- Passes spent nitrogen from a purge cabinet to the plant's extraction line without letting that line's suction reach the wafer carrier upstream.
- Flow: up to 50 L/min of clean, dry nitrogen at room pressure. The extraction draws 0.5 kPa. While it draws, no nitrogen should escape into the room.
- If the extraction fails, the gas must still get out freely.
- Inlet: a G1/2 female port, 15 mm deep, with a 12 mm bore behind it, facing backwards on the cabinet's rear. Datum: the port's flat face, 32 mm across flats.
- Outlet: the plant's hose for a 3/4 inch (19.05 mm) stub, held by a clip. It may be tugged.
- Room: 70 mm diameter round the port's axis, because of other hose unions, and 100 mm out from the datum.
- Clean room, 18 to 28 °C. 30 a year.

Suction cannot pass an open gap, so the gas crosses a chamber open to the room and is drawn off through a throat beyond it.

The throat is 9 mm. At 0.5 kPa air moves at √(2 x 500 / 1.2) = 29 m/s, so it takes 29 x 64 mm² x 0.8 = 89 L/min. That exceeds the 50 L/min arriving; the other 39 are room air. Below about 6.8 mm the throat would take less than 50, and nitrogen would spill.

Two 16 mm cross holes make four windows, 800 mm² in all. Room air enters at about 0.8 m/s, which needs only about 1 Pa. If the extraction stops, the gas leaves the same way.

The part is turned from 6061 bar, drilled from both ends, cross drilled in a jig and anodised. Its G1/2 stud is 13 mm long with an undercut, so the shoulder seats flat. The hose stub is 25 mm long.

The model, in FreeCAD:

```python
"""Air break. Spent gas crosses an open gap. At a draw of 0.5 kPa the throat takes 90 L/min, and the windows keep the gap within 0.01 kPa of the room."""

import FreeCAD as App
import Part
from FreeCAD import Vector

X, Y, Z = Vector(1, 0, 0), Vector(0, 1, 0), Vector(0, 0, 1)

G2 = 20.955
BREAK_STUD = 13
BREAK_RELIEF = 3
BREAK_ROOT = 18.4
BREAK_D = 31
BREAK_L = 26
BREAK_WINDOW = 16
BREAK_THROAT = 9
BREAK_THROAT_END = 28
BREAK_STUB_D, BREAK_STUB_L, BREAK_STUB_BORE = 19.05, 25, 15  # the plant's exhaust hose is clipped on this 3/4 inch stub
RETURN_BORE = 12


def turned(profile):
    """Revolves (radius, z) corners about z."""
    points = [Vector(r, 0, z) for r, z in profile]
    face = Part.Face(Part.makePolygon(points + points[:1]))
    return face.revolve(Vector(0, 0, 0), Z, 360)


bore, crest, root, body, stub, tip = RETURN_BORE / 2, G2 / 2, BREAK_ROOT / 2, BREAK_D / 2, BREAK_STUB_D / 2, BREAK_L + BREAK_STUB_L
throat, stub_bore = BREAK_THROAT / 2, BREAK_STUB_BORE / 2
drill_slope = 0.6  # height of a drill point per mm of radius

outside = [(root, -BREAK_STUD), (crest, crest - root - BREAK_STUD), (crest, -BREAK_RELIEF), (root, -BREAK_RELIEF), (root, 0), (body - 0.5, 0), (body, 0.5),
           (body, BREAK_L - 0.5), (body - 0.5, BREAK_L), (stub, BREAK_L), (stub, tip - 2), (stub - 0.7, tip)]
inside = [(stub_bore, tip), (stub_bore, BREAK_THROAT_END), (throat, BREAK_THROAT_END - drill_slope * (stub_bore - throat)),
          (throat, BREAK_L / 2 + drill_slope * (bore - throat)), (bore, BREAK_L / 2), (bore, -BREAK_STUD)]
part = turned(outside + inside)

# two crossing windows, cut right through the body
window = Part.makeCylinder(BREAK_WINDOW / 2, BREAK_D + 2, Vector(0, -body - 1, BREAK_L / 2), Y)
for a in (0, 90):
    part = part.cut(window.rotated(Vector(0, 0, 0), Z, a))

result = part
Part.show(result)
```
